- Joins a robot's horizontal arm to its vertical guides. Datum: plate centre, x across, z up.
- Behind it: four rail blocks at (±150, ±120), each 70 mm wide and 112 mm long, four M8 threads on 50 x 50 mm, grease inlet 48 mm towards mid-height.
- Also behind: a nut bracket, 254 x 70 mm, centred; M10 threads at (±116, ±22), 8 mm dowels at (±116, 0). The nut's flange, 114 mm wide, comes within 5 mm of the blocks' mounting plane.
- In front: a welded box arm, 200 mm wide, from z = -137 to 140.
- Cables pass at (-44, 90) in a grommet for a 44 mm hole and 20 mm wall.
- Bellows are clamped by M8 screws at (±76, ±167).
- Load: 4.9 kN m tipping forward, when the brake stops a falling load.
- It runs between fixed lips 400 mm apart. 200 a year.

The arm is welded on, so the plate will warp, and the rail blocks need one true plane. I cut it from 25 mm S235 and mill lands to 20 mm after welding, all in one set-up.

The tipping load is 4,900 / 0.24 / 2 = 10.2 kN a block, about 2.6 kN for each M8 screw. Their heads are sunk 9 mm, which leaves 11 mm of steel under them.

Only what needs it is milled: the blocks' strips, the bracket's band and a lane 120 mm wide, without which the nut's flange would touch. At the right edge the full thickness stays as a shoulder that lines up the right-hand blocks. It also stays at the bellows' screws, for longer threads. Round the cable hole a 54 mm seat brings the wall to the grommet's 20 mm.

The plate is 390 mm wide, 5 mm off each lip, and 356 mm high, just covering the blocks. M6 ports lead through to the grease inlets.

The part in CadQuery (millimetres):

```python
"""Carriage plate. Here y is up, the brief's z, and z points forward to the arm. z = 0 is the face that lies on the blocks; the right pair lies against the shoulder."""

import math
import cadquery as cq

CLEAR = {3: 3.4, 4: 4.5, 5: 5.5, 6: 6.6, 8: 9, 10: 11, 12: 13.5, 14: 15.5, 16: 17.5, 20: 22}
TAP_DRILL = {3: 2.5, 4: 3.3, 5: 4.2, 6: 5, 8: 6.8, 10: 8.5, 12: 10.2, 14: 12, 16: 14, 20: 17.5}
COUNTERBORE = {6: (11, 6.5), 8: (15, 9), 10: (18, 11)}
EDGE_BREAK = 0.5  # at 45 degrees, on the cut edges that a hand meets
DOWEL_SLIP = 8.03
PORT_THREAD = 9
RAIL_X = 150
BLOCK_W = 70
BLOCK_HOLES = 50
BLOCK_SPAN = 240
NUT_FLANGE = 114
CARRIAGE_W = 390
CARRIAGE_H = 356
CARRIAGE_T = 20
CARRIAGE_STOCK = 25
BLOCK_AT = [(x, z) for x in (-RAIL_X, RAIL_X) for z in (-BLOCK_SPAN / 2, BLOCK_SPAN / 2)]
BLOCK_SCREWS = [(x + a * BLOCK_HOLES / 2, z + b * BLOCK_HOLES / 2) for x, z in BLOCK_AT for a in (-1, 1) for b in (-1, 1)]
BLOCK_PORT = 48  # the grease inlet in a block's inner end cap
BLOCK_NIPPLES = [(x, z - math.copysign(BLOCK_PORT, z)) for x, z in BLOCK_AT]
BRACKET_H = 70
BRACKET_SCREWS = [(x, z) for x in (-116, 116) for z in (-22, 22)]
BRACKET_DOWELS = [(-116, 0), (116, 0)]
CABLE_X = -44
CABLE_HOLE = 44
CABLE_SEAT = 54
CABLE_HOLE_Z = 90
STRIP_H = 22
STRIP_SCREW_X = 76
STRIP_Z = (CARRIAGE_H - STRIP_H) / 2

STRIP_SCREWS = [(x, z) for x in (-STRIP_SCREW_X, STRIP_SCREW_X) for z in (-STRIP_Z, STRIP_Z)]
CARRIAGE_SHOULDER, LAND_EDGE, NUT_LANE = RAIL_X + BLOCK_W / 2, RAIL_X - BLOCK_W / 2 - 5, NUT_FLANGE / 2 + 3
CARRIAGE_LANDS = [(-CARRIAGE_W / 2, -LAND_EDGE, CARRIAGE_H), (-NUT_LANE, NUT_LANE, CARRIAGE_H), (LAND_EDGE, CARRIAGE_SHOULDER, CARRIAGE_H), (-LAND_EDGE, LAND_EDGE, BRACKET_H + 4)]  # from, to, height

rise, edge = CARRIAGE_STOCK - CARRIAGE_T, -CARRIAGE_W / 2

plate = (
    cq.Workplane(origin=(0, 0, -rise))
    .box(CARRIAGE_W, CARRIAGE_H, CARRIAGE_STOCK, centered=(True, True, False))
    .edges("|Z").fillet(3)
    .faces("<Z or >Z").edges().chamfer(EDGE_BREAK)
)

for left, right, high in CARRIAGE_LANDS:
    land = cq.Workplane(origin=((left + right) / 2, 0, -rise)).box(right - left, high, rise, centered=(True, True, False))
    plate = plate.cut(land)

# where the left land runs out
run_out = (
    cq.Workplane("XZ")
    .polyline([(edge, 0), (edge + EDGE_BREAK, 0), (edge, EDGE_BREAK)])
    .close()
    .extrude(CARRIAGE_H / 2, both=True)
)
# the grommet's seat
seat = cq.Workplane(origin=(CABLE_X, CABLE_HOLE_Z, -rise)).circle(CABLE_SEAT / 2).extrude(rise)
plate = plate.cut(run_out).cut(seat)

plate = (
    plate.faces(">Z").workplane(origin=(0, 0, CARRIAGE_T))
    .pushPoints([(CABLE_X, CABLE_HOLE_Z)]).hole(CABLE_HOLE)
    .pushPoints(BLOCK_SCREWS).cboreHole(CLEAR[8], *COUNTERBORE[8])
    .pushPoints(BRACKET_SCREWS).cboreHole(CLEAR[10], *COUNTERBORE[10])
)

# the counterbores' mouths
plate = (
    plate.faces(">Z").edges("%CIRCLE")
    .filter(lambda e: COUNTERBORE[8][0] - 0.1 < 2 * e.radius() < COUNTERBORE[10][0] + 0.1)
    .chamfer(EDGE_BREAK)
)

plate = (
    plate.faces(">Z").workplane(origin=(0, 0, CARRIAGE_T))
    .pushPoints(STRIP_SCREWS).hole(8)  # M8
    .pushPoints(BRACKET_DOWELS).hole(DOWEL_SLIP)
    # grease ports: an M6 mouth, with the tap drill's hole right through
    .pushPoints(BLOCK_NIPPLES).cboreHole(TAP_DRILL[6], 6, PORT_THREAD)
)

result = plate
```
